A small indoor robot charges by parking over two sprung dock pins, and this part is the contact under its belly that one pin touches; 100,000 are needed a year. It sits in a recess 0.3 mm deep in the outer face of a plastic floor 2 mm thick, which leaves 1.7 mm of plastic behind it, must carry 2 A at 5 V to a lead on the inner side, and has to meet the pin even when the robot parks 6 mm off in either direction from the contact's centre. Inside, the floor is free to 10.4 mm from that centre all round, and to 15 mm along one centre line; outside, the contact sees damp floors, hair and the scrape of the pin at every docking.

An 18 mm square reaches 9 mm from its centre, so a pin that lands 6 mm off both ways still has metal round it. One corner is rounded to 6.5 mm, the others to 1 mm.

The pad is stamped from 0.4 mm brass strip, which conducts, folds and solders well, and is nickel-plated against damp and wear.

Two tabs, 4 mm wide, rise from opposite edges, pass through the floor and are folded outward over its inner face. They hold the pad without screws or glue, and a folded tab is also the place to solder the lead. Its section of 4 x 0.4 = 1.6 mm² carries 2 A at 1.25 A/mm². The folded ends reach 12.2 mm from the centre, inside the free room. The bends have a 0.4 mm inner radius, equal to the thickness.

The part in OpenSCAD (millimetres):

```openscad
// Charging pad.

$fn = 96;

WALL = 2;
BELLY_Z = 20;
FLOOR_Z = BELLY_Z + WALL;
PAD_SIZE = 18;
PAD_T = 0.4;
PAD_CORNER = 6.5;
TAB_W = 4;
TAB_FOLD = 2.5;

folded = true;

inner = PAD_SIZE / 2 + 0.5;
rise = FLOOR_Z - BELLY_Z + 0.1;
bend = 1.5 * PAD_T;  // bend radius at the middle of the sheet

// Points of a quarter arc or any other, from angle a to angle b
function arc(centre, r, a, b, n = $fn / 4) =
    [for (i = [0 : n]) let (t = a + (b - a) * i / n) centre + r * [cos(t), sin(t)]];

function reversed(pts) = [for (i = [len(pts) - 1 : -1 : 0]) pts[i]];

module pad_outline() {
    h = PAD_SIZE / 2;
    c = h - PAD_CORNER;
    polygon(concat([[-h, -h], [h, -h]], arc([c, c], PAD_CORNER, 0, 90), [[-h, h]]));
}

// One face of the bent sheet, at the distance d from its middle
function tab_side(d) =
    let (y = inner + PAD_T / 2, z = rise + PAD_T / 2)
    concat(
        [[inner - 2, PAD_T / 2 + d]],
        arc([y - bend, PAD_T / 2 + bend], bend - d, -90, 0),
        folded
            ? concat(arc([y + bend, z - bend], bend + d, 180, 90), [[y + TAB_FOLD, z + d]])
            : [[y - d, z + TAB_FOLD - (2 - PI / 2) * bend]]
    );

module tab() {
    rotate([90, 0, 90])
        linear_extrude(TAB_W, center = true)
            polygon(concat(tab_side(-PAD_T / 2), reversed(tab_side(PAD_T / 2))));
}

union() {
    linear_extrude(PAD_T) pad_outline();
    tab();
    mirror([0, 1, 0]) tab();
}
```
